Six small solenoid valves in a spin coater share one supply of clean, dry gas at 414 kPa, and this block feeds them and leads each valve's outlet to its own M5 tube fitting, at most 10 mm across flats. Each valve is 15 mm wide and has 2 mm supply and outlet ports 8 mm apart in its base, with two M3 screws, 10 mm apart, midway between them and reaching 5 mm into the block; its coil sticks out 29 mm on the supply side. The block lies flat on a sheet panel with two M4 nuts 116 mm apart, takes a G1/8 fitting at one end and a G1/8 plug at the other, both 13 mm across flats, and is needed 80 times a year, two to a machine.

Six valves on one supply ask for a common gallery with short branches. A bar of 6061, milled and drilled, gives this in one piece without tools, and anodising is enough protection against dry gas.

The gallery is 8.8 mm, the tapping size for G1/8, so the same bore takes the end threads. Its 61 mm² compares with 19 mm² for all six 2 mm supply ways, so one valve hardly starves another. It is drilled 64 mm from each end, which halves the depth.

Valves at 17 mm pitch stand 2 mm apart, and the row ends 4.5 mm short of the mounting screws' heads. The outlets leave on the side away from the coils. Their axes lie 6 mm above the panel and the gallery's 8 mm, so the corners of the fittings, 5.8 and 7.5 mm from their axes, turn clear of it. Each outlet bore stops 4.6 mm short of the gallery, and only the valve joins the two.

The part in CadQuery (millimetres):

```python
"""Valve manifold. Its back lies on z = 0. The gallery runs along y and feeds each valve, whose outlet leaves toward -x."""

import cadquery as cq

CLEAR = {3: 3.4, 4: 4.5, 5: 5.5, 6: 6.6}
G_EIGHTH, G_PITCH = 9.73, 0.907  # G1/8 pipe thread
PITCH = {3: 0.5, 4: 0.7, 5: 0.8, 6: 1, 8: 1.25, G_EIGHTH: G_PITCH}
MANIFOLD_STATIONS = 6
MANIFOLD_PITCH = 17
MANIFOLD_SCREWS = [(-13, -58), (-13, 58)]
MANIFOLD_X, MANIFOLD_L, MANIFOLD_T = (-20, 8), 128, 16
GALLERY, GALLERY_THREAD, OUTLET_Z, OUTLET_L, PORT_THREAD = 8.8, 8, 6, 11, 6  # G1/8 at both ends, M5 outlets
SOLENOID_PORTS = (-3, -11)
SOLENOID_WAY = 2
SOLENOID_SCREWS = [(-7, -5), (-7, 5)]


def tap(body, m, depth, points):
    """Blind threads, drilled three pitches deeper."""
    return (
        body.pushPoints(points)
        .hole(m, depth)
        .pushPoints(points)
        .hole(round(m - PITCH[m], 1), round(depth + 3 * PITCH[m], 1))
    )


STATIONS = [(k - (MANIFOLD_STATIONS - 1) / 2) * MANIFOLD_PITCH for k in range(MANIFOLD_STATIONS)]

end, outlets = MANIFOLD_L / 2, [(y, 0) for y in STATIONS]
top = cq.Workplane("XY", origin=(0, 0, MANIFOLD_T))
outlet_side = cq.Workplane(cq.Plane(origin=(MANIFOLD_X[0], 0, OUTLET_Z), xDir=(0, 1, 0), normal=(-1, 0, 0)))

p = cq.Workplane("XY").box(MANIFOLD_X[1] - MANIFOLD_X[0], MANIFOLD_L, MANIFOLD_T, centered=(False, True, False))
p = p.translate((MANIFOLD_X[0], 0, 0))

gallery = cq.Workplane("XZ", origin=(0, 0, MANIFOLD_T / 2)).circle(GALLERY / 2).extrude(end, both=True)
p = p.cut(gallery)
for side in (-1, 1):
    port = cq.Workplane(cq.Plane(origin=(0, side * end, MANIFOLD_T / 2), xDir=(1, 0, 0), normal=(0, side, 0)))
    p = p.cut(port.circle(G_EIGHTH / 2).extrude(-GALLERY_THREAD))

p = (
    p.copyWorkplane(outlet_side)
    .pushPoints(outlets)
    .hole(5 - PITCH[5], OUTLET_L)
    .pushPoints(outlets)
    .hole(5, PORT_THREAD)
)

p = (
    p.copyWorkplane(top)
    .pushPoints([(x, y) for x in SOLENOID_PORTS for y in STATIONS])
    .hole(SOLENOID_WAY, MANIFOLD_T - OUTLET_Z - 1)
)
p = tap(p, 3, 6, [(x, station + y) for station in STATIONS for x, y in SOLENOID_SCREWS])
p = p.pushPoints(MANIFOLD_SCREWS).hole(CLEAR[4])

result = p
```
